Five sensor holders meet on top of a mast; design what joins them. Datum: the mast's axis at the height of the four side holders' centres, z up.

The mast is a 31.75 mm square tube that ends at z 5, with a 5.5 mm hole fore and aft at z −10. The side holders are 50 mm square and seat 25 mm from the axis, facing front, rear, left and right. Seen from outside, each has 2.9 mm screws at (19.5, 10) and (−19.5, −10), and at (19.5, −10) a 5.3 mm hole and at (−19.5, 10) a slot, both 5 deep. The top holder, 46 square, seats at z 25 with the same on the diagonals at 17.5. Round its axis each holder is hollow from the seat, 34 mm across and at least 24 deep. Its sensor's 2.8 mm lead has to get out to the front holder.

The head weighs 0.8 kg complete; somebody may push a side sensor's tip, 90 mm from the axis, with 27 N. Directions must repeat after removal. Outdoors, five a year.

The seats fix a 50 mm cube, and five a year with holes on every face suits printing in ASA. A 32.1 mm square socket, 30 deep, drops over the mast, so the tube's corners resist twist: 27 N at 90 mm is only 2.4 N m. One M5 cross bolt holds it; its head and nut stand in the hollows of the front and rear holders, so it goes in before them.

Direction comes from two 5 mm pegs on each seat, 4 long with tapered ends. One centres in the holder's hole and the other clocks in its slot, so the screws only clamp. The screws sit on a diagonal, which puts those of neighbouring faces 20 mm apart in height, and their 9.5 mm pilots don't meet at the cube's edges. They also pass beside the socket with over 2 mm of wall.

The top sensor's lead is laid from above into an open channel, 7 wide, that runs from the middle out to the front. Its floor is 3 mm above the socket, so the mast's end never touches the lead.

The part in CadQuery (millimetres):

```python
"""Head hub."""

import cadquery as cq

CLEAR = {2.2: 2.6, 2.9: 3.4, 3.5: 4, 4.2: 4.8, 4: 4.5, 5: 5.5, 6: 6.6}
PILOT = {2.2: 1.7, 2.9: 2.3, 3.5: 2.8, 4.2: 3.3}
PEG_D = 5
PEG_L = 4
LEAD = 0.8
TUBE = 31.75
HEAD_HUB = 50
HEAD_SOCKET = 30
HEAD_BOLT_Z = -10
ARM_SCREW_AT = (19.5, 10)
TOP_SCREW_AT = (17.5, 17.5)
LEAD_SLOT = 7
HUB_ROOF = 3
SIDES = (-1, 1)

half, socket = HEAD_HUB / 2, TUBE + 0.35

HEAD_ARMS = [
    cq.Plane(origin=(half * y, -half * x, 0), xDir=(x, y, 0), normal=(y, -x, 0))
    for x, y in ((1, 0), (0, 1), (-1, 0), (0, -1))
]
HEAD_TOP = cq.Plane(origin=(0, 0, half), xDir=(1, 0, 0), normal=(0, 0, 1))
ARM_POINTS, TOP_POINTS = ([(side * x, side * y) for side in SIDES] for x, y in (ARM_SCREW_AT, TOP_SCREW_AT))
ARM_PEGS, TOP_PEGS = ([(-x, y) for x, y in points] for points in (ARM_POINTS, TOP_POINTS))

peg = cq.Workplane("XY").circle(PEG_D / 2).extrude(PEG_L).faces(">Z").edges().chamfer(LEAD).val()

bore = (
    cq.Workplane("XY", origin=(0, 0, -half))
    .rect(socket, socket)
    .extrude(HEAD_SOCKET)
    .edges("|Z")
    .fillet(1.5)
)
mouth = cq.selectors.BoxSelector(
    (-socket / 2 - 1, -socket / 2 - 1, -half - 0.1), (socket / 2 + 1, socket / 2 + 1, -half + 0.1)
)
part = cq.Workplane("XY").box(HEAD_HUB, HEAD_HUB, HEAD_HUB).cut(bore).edges(mouth).chamfer(0.8)

bolt = cq.Workplane("XZ").center(0, HEAD_BOLT_Z).circle(CLEAR[5] / 2).extrude(half, both=True)
part = part.cut(bolt)

for plane, points, pegs in [(arm, ARM_POINTS, ARM_PEGS) for arm in HEAD_ARMS] + [(HEAD_TOP, TOP_POINTS, TOP_PEGS)]:
    part = part.cut(cq.Workplane(plane).pushPoints(points).circle(PILOT[2.9] / 2).extrude(-9.5))
    part = part.union(cq.Workplane(plane).pushPoints(pegs).eachpoint(lambda loc: peg.moved(loc), True))

# the top sensor's lead is laid from above into a channel that runs out to the front arm
channel = (
    cq.Workplane("XY", origin=(0, -LEAD_SLOT / 2, HEAD_SOCKET - half + HUB_ROOF))
    .box(LEAD_SLOT, half + LEAD_SLOT / 2, HEAD_HUB - HEAD_SOCKET - HUB_ROOF, centered=(True, False, False))
)
result = part.cut(channel)
```
